Wafers travel over this robot's arm, so its turning joints must keep dust in without any rubbing seal. A fan draws air inward through whatever gap remains. Heights count from the top of the arm's lid, diameters from the joint's axis.
- The lid is 2 mm thick and has a 54.2 mm hole; the ring stays with it
- A 50 mm hub turns inside the hole
- The next member turns 4 mm above the lid; its underside has a groove from 53 to 61 mm diameter, 2 mm deep
- Nothing may touch at any angle
- Two joints per robot, 400 rings a year

Air should have to turn corners, so a rib stands up into the groove. The rib runs from 55 to 59 mm diameter and is 5 mm high: it enters the groove by 1 mm and keeps 1 mm of air above it and on both sides. The 51 mm bore leaves 0.5 mm round the hub.

A 54 mm spigot, as deep as the lid is thick, centres the ring in its hole, and the 59 mm shoulder rests on the lid. There it is bonded, since there is no room for screws. The shape is round throughout, so I turn it from 6061 tube, part it off and turn it round for the spigot. Anodising keeps the surface from shedding.

The part in build123d (millimetres):

```python
"""Labyrinth ring."""

from functools import cache
from build123d import *

LINK_GAP = 4
LID_T = 2
HUB_D = 50
LID_HOLE, LABYRINTH, LABYRINTH_GAP = 54, (55, 59, 5), 1  # a rib that runs in a groove of the piece above and touches nothing


def half_section(*points):
    """A turned outline through (diameter, z); a third number chamfers that corner."""
    with BuildSketch(Plane.XZ) as section:
        Polygon(*[(d / 2, z) for d, z, *_ in points], align=None)
        for d, z, size in (p for p in points if len(p) == 3):
            chamfer(section.vertices().sort_by_distance((d / 2, z))[0], size)
    return section.sketch


@cache
def make_labyrinth_ring():
    """Bonded into a lid, round the hub; the fan draws air inward through its gaps."""
    (inside, outside, high), bore = LABYRINTH, HUB_D + LABYRINTH_GAP
    with BuildPart() as ring:
        revolve(half_section((bore, -LID_T), (LID_HOLE, -LID_T, 0.3), (LID_HOLE, 0), (outside, 0), (outside, high), (inside, high), (inside, LINK_GAP / 2), (bore, LINK_GAP / 2)), Axis.Z)
    return ring.part


result = make_labyrinth_ring()
```
